A thumb lever on the left of a blower's grip, which holds the throttle trigger at a chosen speed.

Datum: the lever's own pivot and the seat on the grip's left shell; x forward, y up, depth measured inward from the seat.
- Pivot: a 10 mm post that stands 4.35 mm out of the 20 mm seat. A washer screwed on its end presses a disc spring on the lever; the spring needs 0.85 mm.
- A curved slot through the shell, 6.2 mm wide, runs on a 9 mm radius from directly behind the pivot, 60° upward.
- The trigger's arm lies 8.5 to 22.5 mm deep. At rest its underside is at y 3. It has to be lifted, and pushes back with up to 40 N.

The lever must stay wherever the thumb leaves it. Volume: 30,000 a year.

The lever has to turn smoothly under steady spring pressure, for years and without grease. That points to acetal, injection moulded.

The post leaves 4.35 − 0.85 = 3.5 mm, which is the lever's thickness; the disc spring then clamps it against the seat, and friction holds it. The bore is 10.25 mm.

A 6 mm peg, 9 mm from the pivot, reaches 13.5 mm in through the slot and 5 mm under the trigger's arm. As the lever swings 60°, the peg rises 7.8 mm and lifts the arm. The slot's ends are the stops. The 40 N act about 11 mm from the peg's root and bend it with 21 MPa, about a third of what acetal bears. A 2.4 mm hole down the peg keeps it from sinking as it cools.

The thumb pushes 35 mm from the pivot, almost four times as far out as the peg, on a small rib that stands 5.5 mm out.

The model, in CadQuery:

```python
"""Cruise lever."""

import math
import cadquery as cq

HANDLE_Z = 15
CRANK_R = 9
PEG_D = 6
CRUISE_LEAN = 50
CRUISE_T = 3.5
CRUISE_Z = HANDLE_Z + 0.5


def pin(d, z0, z1, at=(0, 0), draft=1):
    """A boss or hole of diameter d at z0, that narrows by its draft toward z1."""
    high = abs(z1 - z0)
    return cq.Solid.makeCone(
        d / 2,
        d / 2 - high * math.tan(math.radians(draft)),
        high,
        cq.Vector(*at, z0),
        cq.Vector(0, 0, z1 - z0),
    )


plate_outline = (
    cq.Sketch()
    .polygon([(-38, -5), (13, -15.5), (13, 15.5), (-38, 5), (-38, -5)])
    .vertices("<X")
    .fillet(3)
    .reset()
    .vertices(">X")
    .fillet(12)
    .reset()
)
rib_outline = cq.Sketch().rect(3, 8).vertices().fillet(1).reset()

plate = (
    cq.Workplane("XY")
    .placeSketch(plate_outline)
    .extrude(CRUISE_T, taper=2)
    .faces(">Z")
    .edges()
    .fillet(1)
)
rib = cq.Workplane("XY", origin=(-35, 0, 0)).placeSketch(rib_outline).extrude(9, taper=2)

lever = (
    plate.union(rib)
    .mirror("XY")
    .rotate((0, 0, 0), (0, 0, 1), -CRUISE_LEAN)
    .union(cq.Workplane(obj=pin(PEG_D, 0, CRUISE_Z - 2, (-CRANK_R, 0), 0.5)))
    .cut(cq.Workplane("XY", origin=(0, 0, -4)).circle(10.25 / 2).extrude(5))
    .cut(cq.Workplane(obj=pin(2.4, CRUISE_Z - 2, 0, (-CRANK_R, 0), 0.5)))
)

result = lever
```
